We need a support for the cable chain that follows a sliding carriage inside a vending kiosk. The chain is 15 mm thick and loops with a 50 mm radius.

Take the datum at the middle of its fixed end link, on the surface the chain lies on; x runs along the travel, y to the rear, z up. The end link is 30 mm long and 34 mm wide, with 4.5 mm holes at y = ±13. The loop reaches x = 395 at full travel. A 30 mm square steel frame tube runs parallel to x, with its rear face at y = -20 and its underside at z = 22; the support hangs from it. The carriage passes at z = 90.

Chain and leads weigh under 1 kg. It's dry and indoors; the frame gets painted once it's complete. 300 a year.

The chain needs a floor to lie on and two sides that keep it straight, so this is a U folded from 1.2 mm DC01 sheet. Laser cutting and two bends suit 300 a year without tooling. The narrow U needs a gooseneck punch.

It is 40 mm wide outside. That puts its front wall exactly on the tube's face and leaves 37.6 mm inside, 1.8 mm clear on each side of the end link. The walls rise 32.8 mm above the floor, so they lap the tube by 10.8 mm for the weld and stay well below the carriage.

The length is 440 mm, from x = -25 to 415, which is 20 mm past the loop's furthest reach. Two 3.3 mm holes at y = ±13 take 4.2 mm tapping screws, so nobody has to hold nuts underneath. It is powder coated with the frame.

The part in CadQuery (millimetres):

```python
"""Chain trough. Origin: middle of its length and width, on the floor's underside; the brief's datum is at (-195, 0, 1.2)."""

import cadquery as cq

SKIN = 1.2
DROP_X = -260
CHAIN_ENDS = (15, DROP_X - 23)
CHAIN_SCREWS, CHAIN_TROUGH, TROUGH_X = (-13, 13), (440, 40, 34), 210
PILOT = 3.3


def trough(length, width, height, thickness, radius):
    """A bent U of that outside size and inside radius."""
    outside = (
        cq.Workplane("XY")
        .box(length, width, height, centered=(True, True, False))
        .faces("<Z").edges("|X").fillet(radius + thickness)
    )
    inside = (
        cq.Workplane("XY", origin=(0, 0, thickness))
        .box(length, width - 2 * thickness, height - thickness, centered=(True, True, False))
        .faces("<Z").edges("|X").fillet(radius)
    )
    return outside.cut(inside)


length, width, height = CHAIN_TROUGH
result = (
    trough(length, width, height, SKIN, SKIN)
    .copyWorkplane(cq.Workplane("XY", origin=(0, 0, SKIN)))
    .pushPoints([(CHAIN_ENDS[0] - TROUGH_X, y) for y in CHAIN_SCREWS])
    .hole(PILOT, SKIN)
)
```
